We need one piece that seats a hollow printed resin head on its display post. The post is a polished steel tube, 30 mm outside, and its end must bear on your part. The head offers a blind round pocket, 44.4 mm across, with a flat closed roof. Measured down from that roof, the neck ends at about 40 mm behind the post and 53 mm in front. Head and helmet weigh about 2.8 kg, and a visitor may push with 15 N at a point 400 mm above the roof. The head must not turn on the post, and must lift off with one key from behind. Indoor use.

Resin shouldn't carry a clamp screw, so a metal socket stays in the head for good and the post fits the metal. It is turned from 6061: 44 mm outside, which leaves 0.2 mm all round for glue, and 58 mm long.

The bore is 30.2 mm and 52 mm deep. With 0.2 mm of play the post can lean by at most 0.2/52, or 0.2 degrees, before the screw takes it up. The 6 mm roof rests on the post's end. A 20 mm hole through it lets air out of the blind pocket while the socket is glued in.

The M5 set screw sits 7 mm from the lower end. That is 51 mm below the pocket's roof, so its axis lies about 11 mm below the back of the neck and the screw clears it by about 8.5 mm. The 6.9 mm wall gives it enough thread. A 1 mm chamfer leads the post in.

The part in OpenSCAD (millimetres):

```openscad
// Head socket. z = 0 is its lower end, 58 below the pocket's roof, and z runs up; +y is the back.

$fn = 96;

POST_BORE = 30.2;
SOCKET_D = 44;
SOCKET_L = 58;
SOCKET_ROOF = 6;
SOCKET_SCREW_Z = 7;
SOCKET_VENT = 20;

r = SOCKET_D / 2;
bore = POST_BORE / 2;
depth = SOCKET_L - SOCKET_ROOF;

difference() {
    rotate_extrude()
        polygon([
            [bore + 1, 0],
            [r - 1, 0],
            [r, 1],
            [r, SOCKET_L - 1],
            [r - 1, SOCKET_L],
            [SOCKET_VENT / 2, SOCKET_L],
            [SOCKET_VENT / 2, depth],
            [bore, depth],
            [bore, 1]
        ]);

    translate([0, 0, SOCKET_SCREW_Z])
        rotate([-90, 0, 0])
            cylinder(d = 5, h = SOCKET_D);
}
```
